- Four needed a year, two on each underwater vehicle.
- The part ties the top of a slim bow stay to a horizontal frame rail, without a weld on the rail. It can slide on from the rail's open end.
- Rail: round, 60 mm outside, painted, with a level 11 mm cross hole for an M10 bolt. Datum: where that hole crosses the rail's axis.
- Stay: aluminium tube, 20 mm outside, 3 mm wall, welded on directly below the datum. It runs down and slightly aft, 8° from upright, and is cut to suit.
- Load: at most 4 kN of pull along the stay, which is the full bow samplers at 3 g taken on one side.
- Sea water and open deck.

A closed ring round the rail takes the pull by bearing on the rail's top, so the bolt only has to stop it sliding: 4,000 × cos 82° = 560 N.

I saw it from 6061-T6 tube, which welds to the aluminium stay. The 61 mm bore leaves 0.5 mm all round for paint and for sliding on. The outside is 73 mm, so the wall is 6 mm, twice the stay's.

It is 70 mm long, with one 11 mm hole drilled through both sides at mid-length. The ring bends most at the stay: pulled at two points, it takes 4,000 × 33.5 / π = 43 N m, which on a section of 70 × 6 mm gives 102 MPa. Welded 6061 yields at about 110 MPa, and the stay's width and the rail inside ease this. The stay is welded midway between the two holes, clear of the bolt's head and nut.

The part in CadQuery (millimetres):

```python
"""Rail collar."""

import cadquery as cq

CLEAR = {3: 3.4, 4: 4.5, 5: 5.5, 6: 6.6, 8: 9, 10: 11, 16: 17.5}
SLEEVE_D = 73
SLEEVE_BORE = 61
COLLAR_LENGTH = 70

cross_hole = cq.Workplane("XZ").circle(CLEAR[10] / 2).extrude(SLEEVE_D / 2 + 2, both=True)

collar = (
    cq.Workplane("YZ")
    .circle(SLEEVE_D / 2)
    .circle(SLEEVE_BORE / 2)
    .extrude(COLLAR_LENGTH / 2, both=True)
    .cut(cross_hole)
)

result = collar
```
